- A removable cover on the side of a climate cabinet, below its deck; it gives access for service and must seal.
- Datum: the frame's front lower corner on that side, y to the rear, z up. The opening runs from y 80 to 812 and from z 40 to 545.
- Slots for M6 screws run along y at z 20 and z 565.
- A soft foam gasket, 9 mm wide and 5 mm thick, lies between panel and frame just inside the slots. Stops at the screws let it be squeezed to 3 mm; it must stay pressed all round.
- Air pressure from inside: 200 Pa.
- Cables for 230 V run behind the cover, so it must be earthed; its screws connect it to the earthed frame.
- Two cables, 4 and 5 mm, pass at y 140, z 516, in a grommet for an oblong hole of 36 × 14 mm.
- One per cabinet, 12 a year.

The gasket decides the thickness. It is squeezed by only 2 mm, and the screws sit in two rows 545 mm apart. Under 200 Pa a strip of aluminium between them bows by 4.9 mm if it is 2 mm thick, and by 0.6 mm if it is 4 mm. The panel is therefore 4 mm. The foam's own push comes on top and is to be tested at the upright edges.

It is a flat sheet of 772 × 585 mm, laser-cut and powder-coated. That covers the opening and both slots with 20 mm to spare beyond each row of screws. The seats under the six screw heads are masked from the powder, since the panel is earthed through bare metal there.

Six holes of 7 mm, three to a row and 300 mm apart, pass the M6 screws with some play, since nuts in a slot can shift along it but not across. The oblong hole of 36 × 14 mm is cut in the same pass.

The model, in build123d:

```python
"""Left panel, about its middle, which lies at y 446, z 292.5 from the frame's front lower corner.
Here x runs toward the front, y up and z outward, with z = 0 on the inner face. The heights among the constants count from the floor, 116 below that corner."""

from collections import namedtuple
from build123d import *

def grid(us, vs):
    return [(u, v) for u in us for v in vs]


def both(value, middle=0):
    return (middle - value, middle + value)


MAIN_DEPTH = 892
UNDERSIDE = 116
DECK = 761
CELL, POST = 40, 80  # slotted profile, series 40 with slot 8
HALF = CELL / 2
DECK_T = 20
SKIRT_T = 4
DECK_RAIL = DECK - DECK_T - CELL  # middle height of the rails under the deck
Panel = namedtuple("Panel", "width height on_u on_v slots", defaults=[[], [], None])
SKIRT_H = DECK_RAIL - UNDERSIDE
SKIRT_ROWS = both(SKIRT_H / 2 - HALF)
SKIRT_PANEL = Panel(MAIN_DEPTH - 2 * (POST - HALF), SKIRT_H, grid((-300, 0, 300), SKIRT_ROWS), [], (MAIN_DEPTH / 2 - POST + HALF, SKIRT_ROWS[1]))
SIDE_SLOT_AT, SIDE_SLOT = (140, 632), (36, 14)  # the terminal's cables pass through the left panel


def panel_sketch(panel):
    with BuildSketch() as flat:
        RectangleRounded(panel.width, panel.height, 2)
        if holes := panel.on_u + panel.on_v:
            with Locations(*holes):
                Circle(3.5, mode=Mode.SUBTRACT)
    return flat.sketch


with BuildPart() as sheet:
    extrude(panel_sketch(SKIRT_PANEL), SKIRT_T)
    with BuildSketch():
        with Locations((MAIN_DEPTH / 2 - SIDE_SLOT_AT[0], SIDE_SLOT_AT[1] - UNDERSIDE - SKIRT_H / 2)):
            SlotOverall(*SIDE_SLOT)
    extrude(amount=SKIRT_T, mode=Mode.SUBTRACT)

result = sheet.part
```
